- The wiping face of a robot vacuum's mop cloth: spreads water and picks up fine dirt.
- Datum: centre of the round robot, y to the rear; heights above the floor.
- Backing: a looped fabric, its underside held flat at 2 mm. It ends at a radius of 162.4 mm and, in front, at y 51.9, with corners of 9.4 mm radius. The pile is sewn to it.
- Edge: a tape is folded round the backing and sewn. It needs about 2 mm of the backing's underside all round.
- Water arrives through the backing at (±25, 72) and (±75, 72).
- The robot drags it at 0.3 m/s over hard floors, and up sills of 18 mm. Machine washed.
- 60,000 a year.

The pile has to touch the floor everywhere, also in shallow tile joints. I take microfibre 2.6 mm thick for a space of 2 mm, so the floor presses it by 0.6 mm. Much more would add drag that the drive wheels must overcome.

Its outline runs parallel to the backing's edge, 1.9 mm inside it. That leaves the sewn tape its place, and the tape's inner edge closes against the pile, so a sill doesn't catch a loose border. The corners come out at 7.5 mm radius, and the face is about 295 mm wide.

There are no holes at the drip points: the fibres themselves carry the water sideways. A flat piece with one plain outline is die-cut from the roll.

The model, in FreeCAD:

```python
"""Cloth pile, drawn unpressed: it stands on the floor at z = 0, and its top reaches 0.6 into the backing."""

import math
import FreeCAD as App
import Part
from FreeCAD import Vector

BUMPER_R = 165
CLOTH_Y, CLOTH_CORNER, CLOTH_T, BINDING = 49.3, 12, 3, 4.5
PILE_SQUEEZE = 0.6  # the floor presses the cloth by so much


def cloth_plan(inset):
    radius = BUMPER_R - inset
    corner = CLOTH_CORNER - inset
    y0 = CLOTH_Y + inset

    # centre of the right corner's arc, which touches the straight edge and the big arc
    cy = y0 + corner
    cx = math.sqrt((radius - corner) ** 2 - cy ** 2)
    end = math.atan2(cy, cx)
    middle = (end - math.pi / 2) / 2

    mx, my = cx + corner * math.cos(middle), cy + corner * math.sin(middle)
    tx, ty = radius * math.cos(end), radius * math.sin(end)

    edges = [
        Part.LineSegment(Vector(-cx, y0, 0), Vector(cx, y0, 0)).toShape(),
        Part.Arc(Vector(cx, y0, 0), Vector(mx, my, 0), Vector(tx, ty, 0)).toShape(),
        Part.Arc(Vector(tx, ty, 0), Vector(0, radius, 0), Vector(-tx, ty, 0)).toShape(),
        Part.Arc(Vector(-tx, ty, 0), Vector(-mx, my, 0), Vector(-cx, y0, 0)).toShape(),
    ]
    return Part.Face(Part.Wire(edges))


pile = cloth_plan(BINDING).extrude(Vector(0, 0, CLOTH_T - 1 + PILE_SQUEEZE))

result = pile
Part.show(result)
```
